We need a standard servo's top: it encloses the gears, holds the upper shaft ends and bolts to the tray. Datum: centre of the lower seam, z up; millimetres.

- Case below: 40×20, R1.5, with a 0.6 sealing ring in a groove of its top face, centred 0.8 in from the edge; it needs a flat seam above. Its deck's tongues rise 1.8, 17.6 over their outsides, x −5.8 to 15, slotted 1.2 wide at x −3.
- Tray: four 4.5 holes on 49×10, ears' underside z 0.4, 3.3 N m.
- On y 0: bearing 13×3.5 (x −10, underside z 8.1, 410 N); bushes 3.1 high, underside z 7.9: Ø6 (x 1.25, 330 N) and Ø3.2 (x 10.7, 160 N).
- Output shaft Ø6 passes out with a 6×0.7 sealing ring. Keep z above 14 clear for the horn.
- Wheels: Ø17.5 at x −10, z 0.75–5.05; Ø15.3 at x 1.25, z 5.5–7.7; Ø10 hub at x 10.7, up to z 5.05.
- Output tab: radius 8.65, 21° wide, z 5.05–7.7; stop it 98° either side of −x, 2.1 N m.
- M2 screws enter 5.3 at ±17.5, ±7.5.
- Label: 11.6 along x, 15.4 wide, 0.1 thick, sunk flush in the top from x 4.2.

Outdoor splashes. 50,000 yearly.

The bearing and both bushes must line up with the shafts below, so I put all three seats in one moulding of PA6-GF30. The ears are part of it: 2.3 mm thick, 54 mm over their tips, each with a 1.2 mm rib at its root. The tray's 3.3 N m puts about 33 N on each hole.

The walls are 1.2 mm, thinning to about 1 mm beside the 17.5 mm wheel, which needs nearly the whole width. A raised top makes room for the seats without thickening the roof. Their bosses are tied to each other and to the side walls, because the bearing and the larger bush carry most of the load.

The bearing's seat is 12.94 mm and its shoulder touches only the outer ring. Above it, a 7.15 mm gland squeezes the sealing ring by 17 %. The shaft leaves through a boss that ends at z = 13.5.

Two keys drop into the tongues' slots. Solid lugs meet the tab, and the corner posts have 1.7 mm pilots for thread-forming screws.

CAD program (CadQuery, mm):

```python
"""Gear cover, from the centre of its seam. The Z_ heights count from the servo's foot, 28 mm below the seam."""

import math
import cadquery as cq

CASE_L, CASE_W, CASE_R = 40, 20, 1.5
HEAD_PROUD, BOTTOM_H, SLEEVE_H, DECK_H, COVER_H = 0.8, 4, 20.8, 2.4, 9.6
Z_BOTTOM = HEAD_PROUD
Z_SLEEVE = Z_BOTTOM + BOTTOM_H
Z_DECK = Z_SLEEVE + SLEEVE_H
Z_COVER = Z_DECK + DECK_H
DRAFT, LEAD_IN, EDGE_R, SEAM_BREAK = 0.5, 0.3, 0.3, 0.15
SEAT_LEAD, SEAT_STRAIN = 0.15, 0.008  # the mouth of a pressed seat, and how far a bush or pin stretches the nylon
ROOM_R, ROOT_R = 0.45, 0.35  # inside corners of the mouldings
WALL = 1.2
POST_R = 1.8
KEY_X, KEY_W, KEY_L = -3, 1.2, 1  # two keys of the cover fit slots in the tongues, between the heavy axes
SCREW_X = 17.5
SCREW_Y = 7.5
SCREW_PILOT_D = 1.7
SCREW_PILOT_H = 8.4
SCREWS = [(sx * SCREW_X, sy * SCREW_Y) for sx in (-1, 1) for sy in (-1, 1)]
EAR_L, EAR_W, EAR_Z, EAR_T, EAR_R, EAR_BLEND = 54, 19.2, 0.4, 2.3, 1.8, 0.5
MOUNT_X, MOUNT_Y, MOUNT_D, MOUNT_SLOT = 49, 10, 4.5, 2.4
RIB_T, RIB_H, RIB_FLAT, RIB_L, RIB_NOSE = 1.2, 1.8, 1.3, 4.4, 0.8
SHOULDER_R, CROWN_H, CROWN_SLOPE, CROWN_BLEND, FOOT_BLEND = 0.4, 2.8, 1.5, 0.5, 0.3
CROWN_BASE = (-18.8, 18.2, 18.2, 1.3, 3)  # from x, to x, width, corner radii at the shaft end and the far end
CROWN_TOP = (-18.3, 16.9, 17.2, 1, 2.6)
CROWN_BEND_R = 200
BOSS_D, BOSS_TOP_D, BOSS_H, SHAFT_HOLE_D = 13.2, 12, 1.1, 6.2
CROWN_ROOM, ROOF_T = (-7, 15.6, 15.6, 1.6, 1.6), 1.3
CORNER_CORE_AT, CORNER_CORE_D = 5.7, 1.4
LABEL_X, LABEL_L, LABEL_W, LABEL_T, LABEL_R, LABEL_GAP = 4.2, 11.6, 15.4, 0.1, (0.6, 1.8), 0.1
# gears: module, teeth, shift
MOTOR_PINION, FIRST_WHEEL = (0.3, 9, 0.5), (0.3, 50, -0.5)
FIRST_PINION, SECOND_WHEEL = (0.3, 13, 0.5), (0.3, 50, -0.5)
SECOND_PINION, THIRD_WHEEL = (0.4, 10, 0.5), (0.4, 37, -0.375)  # roots at 630 MPa at stall
THIRD_PINION, OUTPUT_WHEEL = (0.5, 11, 0.5), (0.5, 34, -0.5)  # 388 N and roots at 660 MPa at stall
MESHES = [(MOTOR_PINION, FIRST_WHEEL), (FIRST_PINION, SECOND_WHEEL), (SECOND_PINION, THIRD_WHEEL), (THIRD_PINION, OUTPUT_WHEEL)]
FIRST_FACE = 0.8
SECOND_FACE = 1.2
THIRD_FACE = 2.2
OUTPUT_FACE = 4.3
TIP_CUT = 0.2
CENTRES = [pinion[0] * ((pinion[1] + wheel[1]) / 2 + pinion[2] + wheel[2]) for pinion, wheel in MESHES]
X_OUTPUT = -10
X_MIDDLE = X_OUTPUT + CENTRES[3]
X_REAR = X_MIDDLE + CENTRES[1]
END_PLAY, WHEEL_GAP, TIP_GAP = 0.2, 0.45, 0.2  # the gears are drawn resting; risen by their end play, two wheels stay 0.25 apart
MIDDLE_BUSH_D = 6
REAR_BUSH_D = 3.2
BUSH_H = 3.1
BUSH_PROUD = 0.2
COLLAR_H = 0.25
Z_FIRST = Z_DECK + COLLAR_H
Z_SECOND = Z_FIRST + FIRST_FACE + WHEEL_GAP
Z_THIRD = Z_SECOND + SECOND_FACE + WHEEL_GAP
Z_THIRD_WHEEL = Z_THIRD + OUTPUT_FACE + WHEEL_GAP
Z_GEARS_TOP = Z_THIRD_WHEEL + THIRD_FACE
Z_COVER_BUSH = Z_GEARS_TOP + END_PLAY
BEARING_OD = 13
BEARING_W = 3.5
BEARING_GRIP = 0.06
RELIEF_D = 11.4
RELIEF_H = 0.2
BEARING_BOSS_D = 16
TAB_ANGLE = 720 / OUTPUT_WHEEL[1]
STOP_ANGLE = 98
LUG_R = 6.7
LUG_T = 2.6
GLAND_D = 7.15
GLAND_H = 0.75
Z_UPPER_BEARING = Z_COVER_BUSH + BUSH_PROUD
Z_GLAND = Z_UPPER_BEARING + BEARING_W + RELIEF_H


def level(z):
    return cq.Workplane("XY", origin=(0, 0, z))


def label_plane():
    """The falling half of the gear cover's top."""
    return cq.Plane(cq.Location((0, 0, COVER_H + CROWN_H), (0, CROWN_SLOPE, 0)))


def case_outline():
    return cq.Sketch().rect(CASE_L, CASE_W).vertices().fillet(CASE_R)


def room_outline(inset, post_r):
    """The inside of a moulding, less a screw post in each corner."""
    x, y = SCREW_X + post_r, SCREW_Y + post_r
    inner = cq.selectors.BoxSelector((-SCREW_X + 1, -SCREW_Y + 1, -1), (SCREW_X - 1, SCREW_Y - 1, 1))
    return (
        cq.Sketch()
        .rect(CASE_L - 2 * inset, CASE_W - 2 * inset)
        .push([(x, y), (-x, y), (-x, -y), (x, -y)])
        .rect(4 * post_r, 4 * post_r, mode="s")
        .reset()
        .vertices(">X or <X or >Y or <Y")
        .fillet(ROOM_R)
        .reset()
        .vertices(inner)
        .fillet(post_r)
        .reset()
    )


def hollow(outline, depth):
    """The hollow of a moulding, from its mouth on z = 0 up to its rounded floor."""
    return level(0).placeSketch(outline).extrude(depth, taper=DRAFT).faces(">Z").edges().fillet(ROOT_R)


def pocket(d, depth, taper=0, lead=LEAD_IN):
    """A flat-bottomed hole with a lead-in, sunk upwards from z = 0."""
    floor_r = d / 2 - (depth - LEAD_IN) * math.tan(math.radians(taper))
    return (
        cq.Workplane("XZ")
        .polyline([(0, 0), (d / 2 + lead, 0), (d / 2, LEAD_IN), (floor_r, depth), (0, depth)])
        .close()
        .revolve(360, (0, 0, 0), (0, 1, 0))
    )


def seat_d(d):
    return round(d * (1 - SEAT_STRAIN), 2)


def seat(d, depth):
    """The pocket that grips a bush or a pin of this diameter."""
    return pocket(seat_d(d), depth, lead=SEAT_LEAD)


def bearing_seat(depth):
    """Its shoulder touches the outer ring only."""
    relief = level(depth).circle(RELIEF_D / 2).extrude(RELIEF_H)
    return pocket(BEARING_OD - BEARING_GRIP, depth, lead=SEAT_LEAD).union(relief)


def crown_outline(x0, x1, width, near_r, far_r):
    return (
        cq.Sketch()
        .push([((x0 + x1) / 2, 0)])
        .rect(x1 - x0, width)
        .reset()
        .vertices(">X")
        .fillet(far_r)
        .reset()
        .vertices("<X")
        .fillet(near_r)
        .reset()
    )


def tip_radius(gear):
    module, teeth, shift = gear
    return module * (teeth / 2 + shift + 1 - TIP_CUT * (shift > 0))


def stop_lugs(height):
    """The two lugs that a stop tab meets, about the output axis. The bearing passes between them."""
    lug = (
        cq.Workplane()
        .box(CASE_W, LUG_T, height, centered=False)
        .translate((0, -LUG_T, 0))
        .rotate((0, 0, 0), (0, 0, 1), 180 - STOP_ANGLE - TAB_ANGLE / 2)
    )
    return lug.union(lug.mirror("XZ")).cut(cq.Workplane().circle(LUG_R).extrude(height))


def cover_shell():
    """The gear cover's outside."""
    ear_top, top = EAR_Z + EAR_T, COVER_H + CROWN_H

    root = CASE_L / 2
    rib = (
        cq.Workplane("XZ")
        .polyline([
            (root - 0.5, EAR_Z),
            (root + RIB_L, EAR_Z),
            (root + RIB_L, ear_top + RIB_NOSE),
            (root + RIB_FLAT, ear_top + RIB_H),
            (root - 0.5, ear_top + RIB_H),
        ])
        .close()
        .extrude(RIB_T / 2, both=True)
    )
    rib = (
        rib.edges()
        .filter(lambda e: e.Center().z > EAR_Z + 1 and e.Center().x > root and abs(e.Center().y) > RIB_T / 4)
        .fillet(EDGE_R)
    )

    slope = math.radians(CROWN_SLOPE)
    drop = CASE_L / 2 * math.tan(slope)
    bend = CROWN_BEND_R * math.tan(slope / 2)
    fall = (
        cq.Workplane("XZ")
        .moveTo(-CASE_L / 2, top)
        .lineTo(-bend, top)
        .tangentArcPoint((bend * math.cos(slope), top - bend * math.sin(slope)), relative=False)
        .lineTo(CASE_L / 2, top - drop)
        .lineTo(CASE_L / 2, top + 1)
        .lineTo(-CASE_L / 2, top + 1)
        .close()
        .extrude(CASE_W, both=True)
    )
    crown = (
        level(COVER_H)
        .placeSketch(crown_outline(*CROWN_BASE), crown_outline(*CROWN_TOP).moved(cq.Location((0, 0, CROWN_H))))
        .loft(ruled=True)
        .cut(fall)
    )
    crown = (
        crown.edges()
        .filter(lambda e: e.Center().z > top - 1 and (abs(e.Center().y) > 1 or abs(e.Center().x) > 10))
        .fillet(CROWN_BLEND)
    )

    ears = (
        level(EAR_Z)
        .placeSketch(cq.Sketch().rect(EAR_L, EAR_W).vertices().fillet(EAR_R))
        .extrude(EAR_T, taper=DRAFT)
        .faces(">Z")
        .edges()
        .fillet(EDGE_R)
    )

    shell = (
        level(EAR_Z)
        .placeSketch(case_outline())
        .extrude(COVER_H - EAR_Z, taper=DRAFT)
        .faces(">Z")
        .edges()
        .fillet(SHOULDER_R)
        .union(ears)
    )
    shell = (
        shell.edges()
        .filter(lambda e: abs(e.Center().z - ear_top) < 0.01 and abs(abs(e.Center().x) - CASE_L / 2) < CASE_R / 2)
        .fillet(EAR_BLEND)
    )
    shell = (
        shell.union(level(0).placeSketch(case_outline()).extrude(EAR_Z))
        .faces("<Z")
        .edges()
        .chamfer(SEAM_BREAK)
    )
    shell = shell.union(rib).union(rib.mirror("YZ")).union(crown)
    crown_foot = cq.selectors.BoxSelector((-19.1, -9.3, COVER_H - 0.1), (19.1, 9.3, COVER_H + 0.1), boundingbox=True)
    shell = shell.edges(crown_foot).fillet(FOOT_BLEND)

    boss = cq.Solid.makeCone(BOSS_D / 2, BOSS_TOP_D / 2, BOSS_H, pnt=cq.Vector(X_OUTPUT, 0, top))
    shell = shell.union(cq.Workplane(obj=boss))
    shell = shell.edges("%CIRCLE").filter(lambda e: e.IsClosed()).fillet(CROWN_BLEND)

    mount_h = EAR_T + EAR_BLEND
    holes = level(EAR_Z).rarray(MOUNT_X, MOUNT_Y, 2, 2).circle(MOUNT_D / 2).extrude(mount_h)
    slots = level(EAR_Z).rarray(EAR_L, MOUNT_Y, 2, 2).rect(EAR_L - MOUNT_X, MOUNT_SLOT).extrude(mount_h)
    label_outline = crown_outline(
        LABEL_X - LABEL_GAP,
        LABEL_X + LABEL_L + LABEL_GAP,
        LABEL_W + 2 * LABEL_GAP,
        *[r + LABEL_GAP for r in LABEL_R],
    )
    label = cq.Workplane(label_plane()).placeSketch(label_outline).extrude(LABEL_T, both=True)
    return shell.cut(holes).cut(slots).cut(label)


top, mouth, gland_z = COVER_H + CROWN_H, Z_UPPER_BEARING - Z_COVER, Z_GLAND - Z_COVER
roof = top - ROOF_T

gear_room = (
    hollow(room_outline(WALL, POST_R), COVER_H - WALL)
    .union(hollow(crown_outline(*CROWN_ROOM), roof))
    .union(level(0).moveTo(X_OUTPUT, 0).circle(tip_radius(OUTPUT_WHEEL) + TIP_GAP).extrude(mouth, taper=DRAFT))
)
# stop lugs and keys
lugs = stop_lugs(COVER_H).translate((X_OUTPUT, 0, Z_THIRD_WHEEL - Z_COVER))
keys = level(0).center(KEY_X, 0).rarray(1, CASE_W - 2 * WALL, 1, 2).rect(KEY_W, 2 * KEY_L).extrude(top)
# bosses for the upper bearing and the bushes, tied to each other and to the walls
bosses = (
    level(mouth)
    .moveTo(X_OUTPUT, 0).circle(BEARING_BOSS_D / 2).extrude(COVER_H)
    .moveTo(X_MIDDLE, 0).circle(MIDDLE_BUSH_D / 2 + WALL).extrude(COVER_H)
    .moveTo(X_MIDDLE, 0).rect(RIB_T, CASE_W).extrude(COVER_H)
    .moveTo(X_MIDDLE, 0).rect(CENTRES[1], RIB_T, centered=(False, True)).extrude(COVER_H)
    .moveTo(X_REAR, 0).circle(REAR_BUSH_D / 2 + WALL).extrude(COVER_H)
)
gear_room = gear_room.cut(lugs).cut(keys).cut(bosses)

cover = cover_shell().cut(gear_room)
cover = cover.cut(bearing_seat(BEARING_W).translate((X_OUTPUT, 0, mouth)))
for x, d in ((X_MIDDLE, MIDDLE_BUSH_D), (X_REAR, REAR_BUSH_D)):
    cover = cover.cut(seat(d, BUSH_H - BUSH_PROUD).translate((x, 0, mouth)))
corner_cores = (
    level(mouth)
    .pushPoints([(X_OUTPUT - CORNER_CORE_AT, -CORNER_CORE_AT), (X_OUTPUT - CORNER_CORE_AT, CORNER_CORE_AT)])
    .circle(CORNER_CORE_D / 2)
    .extrude(roof - mouth)
)
cover = cover.cut(corner_cores)
cover = cover.cut(pocket(GLAND_D, GLAND_H, lead=SEAT_LEAD).translate((X_OUTPUT, 0, gland_z)))
cover = cover.cut(level(mouth).moveTo(X_OUTPUT, 0).circle(SHAFT_HOLE_D / 2).extrude(top))
for x, y in SCREWS:
    cover = cover.cut(pocket(SCREW_PILOT_D, SCREW_PILOT_H, DRAFT, SEAT_LEAD).translate((x, y, 0)))

result = cover
```
